This part carries the coil of a 180 VA transformer and both terminal rows. Datum: window floor z = 0, leg centre x = y = 0.

The leg is 32 (x) by 45 mm, the window 48 mm high. The outer legs, lined, begin at x ±31.75. The coil builds 13.9 mm beside the leg and needs 44.6 mm of height. Above z = 48 a yoke, 45 mm deep, runs along x.

The terminals snap over a blade on each side, 2 mm thick, from z = 54.5 to 64.5, outer face at y ±29.5. Behind each blade eight arms, 5.9 mm wide, need room at 7.5 mm pitch, down to z = 52.5 and 3 mm deep. In front one more arm passes each end of the blade, from x ±30.8 outward. A screwdriver pushes down with 100 N at y ±43. Leads rise from the coil's top, from y = -25.7 outward in front and from y = 32.3 behind.

It insulates 690 V, sees 130 °C at most, and must not feed a flame. Make 20,000 a year.

Heat, flame and the screwdriver's push call for a stiff, flame-retardant plastic: PA6 with 30% glass. Coil former and terminal carriers are one moulding.

The bore is 32.8 x 46 mm at its ends and narrows by 0.5 degree toward the middle, where cavity and core meet. The tube is 35 x 49 mm, with a wall of 0.9 mm at its thinnest. It leaves 14.25 mm for the coil. The coil former is 47.8 mm high with 1.6 mm flanges, so 44.6 mm remain at the tube. The flanges thin outward as draft for the two slides that form the winding room.

The push acts 13.5 mm outside the blade and tips it. Seven struts, 1.25 mm thick, stand under each blade between the arm pockets and carry the load to the upper flange. Ribs 1.1 mm thick tie the blade to a wall along the yoke. Gussets stiffen the lower flange. Six tapered slots on each side of the upper flange let the leads out.

The model, in CadQuery:

```python
"""Bobbin."""

from math import radians, tan
import cadquery as cq

DRAFT = 0.5
CORE_W = 96
STACK = 45
TONGUE = CORE_W / 3
BOBBIN_H, FLANGE_W, FLANGE_FRONT, FLANGE_REAR, FLANGE_T, FLANGE_CORNER = 47.8, 62.2, 38, 40, 1.6, 1.5
BORE_W, BORE_D = TONGUE + 0.8, STACK + 1  # at its ends, for the EI 96 tongue
TUBE_W, TUBE_D, TUBE_CORNER = 35, 49, 1.2
RIB_T, RIB_H, RIB_PITCH, RIBS, RIB_END = 1.5, 4.4, 9, 6, 36.5
PITCH = 7.5  # of the terminals and of the carrier's pockets
CARRIER_W, CARRIER_POCKETS, CARRIER_RIB, CARRIER_WALL, CARRIER_LIP = 61.6, 8, 1.1, 1.3, 1.2
BLADE_Y, BLADE_T, BLADE_Z, BLADE_TOP, POST_Y = 29.5, 2, 54.5, 64.5, 27.2
STRUT_T, STRUT_Y, STRUT_FOOT = 1.25, 29.3, 30  # between the pockets, struts carry the blade against the screwdriver's push
LEAD_SLOT, LEAD_SLOTS = 4.8, 6
LEAD_SLOT_Y = {-1: 24.8, 1: 31}  # where the slots begin; at the rear the flange stays shut over the inner primary
BULGE, CROWN = 1.12, 0.35  # the free ends of the coil build up faster than its sides, and arch


def span(x0, x1, y0, y1):
    """Corners of a rectangle."""
    return [(x0, y0), (x1, y0), (x1, y1), (x0, y1)]


def row(pitch, count):
    """Places along x, centred on the bobbin."""
    return [(i - (count - 1) / 2) * pitch for i in range(count)]


def downward(z):
    return cq.Workplane(cq.Plane((0, 0, z), (-1, 0, 0), (0, 0, -1)))


def turn(build):
    """Plan of the coil at this build above the tube."""
    a, c = TUBE_W / 2 + build, TUBE_D / 2 + BULGE * build
    x, y = a - TUBE_D / 2 * tan(radians(DRAFT)) - 0.02 * build, c - 0.1 - CROWN * build
    return (
        cq.Workplane("XY")
        .moveTo(x, -y)
        .lineTo(a, 0)
        .lineTo(x, y)
        .threePointArc((0, c), (-x, y))
        .lineTo(-a, 0)
        .lineTo(-x, -y)
        .threePointArc((0, -c), (x, -y))
        .close()
    )


tip, fall = FLANGE_REAR, tan(radians(DRAFT))
tip_t = FLANGE_T - tip * fall
bobbin = (
    cq.Workplane("YZ")
    .polyline([(0, 0), (tip, 0), (tip, tip_t), (0, FLANGE_T)])
    .close()
    .polyline([(0, BOBBIN_H - FLANGE_T), (tip, BOBBIN_H - tip_t), (tip, BOBBIN_H), (0, BOBBIN_H)])
    .close()
    .extrude(FLANGE_W / 2, both=True)
)

# Gussets under the lower flange
gussets = (
    cq.Sketch()
    .push([(0, (BORE_D + RIB_T) / 2)])
    .rect((RIBS - 1) * RIB_PITCH + 2 * RIB_T, RIB_T)
    .reset()
    .push([(x, (BORE_D / 2 + RIB_END) / 2) for x in row(RIB_PITCH, RIBS)])
    .rect(RIB_T, RIB_END - BORE_D / 2)
    .reset()
    .clean()
)
bobbin = bobbin.union(downward(0).placeSketch(gussets).extrude(RIB_H, taper=1))
bobbin = bobbin.cut(
    cq.Workplane("YZ")
    .polyline([(BORE_D / 2 + RIB_T, -RIB_H), (RIB_END, -RIB_H), (RIB_END, 0)])
    .close()
    .extrude(FLANGE_W / 2, both=True)
)

# Terminal carrier: a wall along the yoke, a blade, and a pocket for each snap arm between them
bobbin = bobbin.union(
    cq.Workplane("XY", origin=(0, 0, BOBBIN_H))
    .polyline(span(-CARRIER_W / 2, CARRIER_W / 2, BORE_D / 2, BLADE_Y))
    .close()
    .extrude(BLADE_TOP + CARRIER_LIP - BOBBIN_H, taper=DRAFT)
)
pocket_start, pocket_end = BORE_D / 2 + CARRIER_WALL, BLADE_Y - BLADE_T
bobbin = bobbin.cut(
    downward(BLADE_TOP)
    .pushPoints([(x, (pocket_start + pocket_end) / 2) for x in row(PITCH, CARRIER_POCKETS)])
    .rect(PITCH - CARRIER_RIB, pocket_end - pocket_start)
    .extrude(BLADE_TOP - BOBBIN_H, taper=DRAFT)
)
bobbin = bobbin.cut(
    cq.Workplane("YZ")
    .polyline(span(pocket_start, tip, BLADE_TOP, BLADE_TOP + CARRIER_LIP))
    .close()
    .polyline([(POST_Y, BOBBIN_H), (tip, BOBBIN_H - (tip - POST_Y) * fall), (tip, BLADE_Z), (POST_Y, BLADE_Z)])
    .close()
    .extrude(FLANGE_W / 2, both=True)
)
strut = (
    cq.Workplane("YZ")
    .polyline([
        (POST_Y, BOBBIN_H - FLANGE_T / 2),
        (STRUT_FOOT, BOBBIN_H - FLANGE_T / 2),
        (STRUT_Y, BLADE_Z),
        (POST_Y, BLADE_Z),
    ])
    .close()
    .extrude(STRUT_T / 2, both=True)
)
for x in row(PITCH, CARRIER_POCKETS - 1):
    bobbin = bobbin.union(strut.translate((x, 0, 0)))
bobbin = bobbin.mirror("XZ", union=True)

for side, start in LEAD_SLOT_Y.items():
    outer = (LEAD_SLOT + 0.4) / 2
    inner = outer - (tip - start) * tan(radians(1))
    slot = (
        cq.Workplane("XY", origin=(0, 0, BOBBIN_H))
        .polyline([(-inner, side * start), (inner, side * start), (outer, side * tip), (-outer, side * tip)])
        .close()
        .extrude(-FLANGE_T)
    )
    for x in row(PITCH, LEAD_SLOTS):
        bobbin = bobbin.cut(slot.translate((x, 0, 0)))

bobbin = bobbin.intersect(
    cq.Workplane("XY", origin=(0, (FLANGE_REAR - FLANGE_FRONT) / 2, -RIB_H))
    .rect(FLANGE_W, FLANGE_FRONT + FLANGE_REAR)
    .extrude(2 * BOBBIN_H)
    .edges("|Z")
    .fillet(FLANGE_CORNER)
)

bobbin = bobbin.union(turn(0).extrude(BOBBIN_H).edges("|Z").edges("<Y or >Y").fillet(TUBE_CORNER))
for end in (cq.Workplane("XY"), downward(BOBBIN_H)):
    bobbin = bobbin.cut(end.rect(BORE_W, BORE_D).extrude(BOBBIN_H / 2, taper=DRAFT))

result = bobbin
```
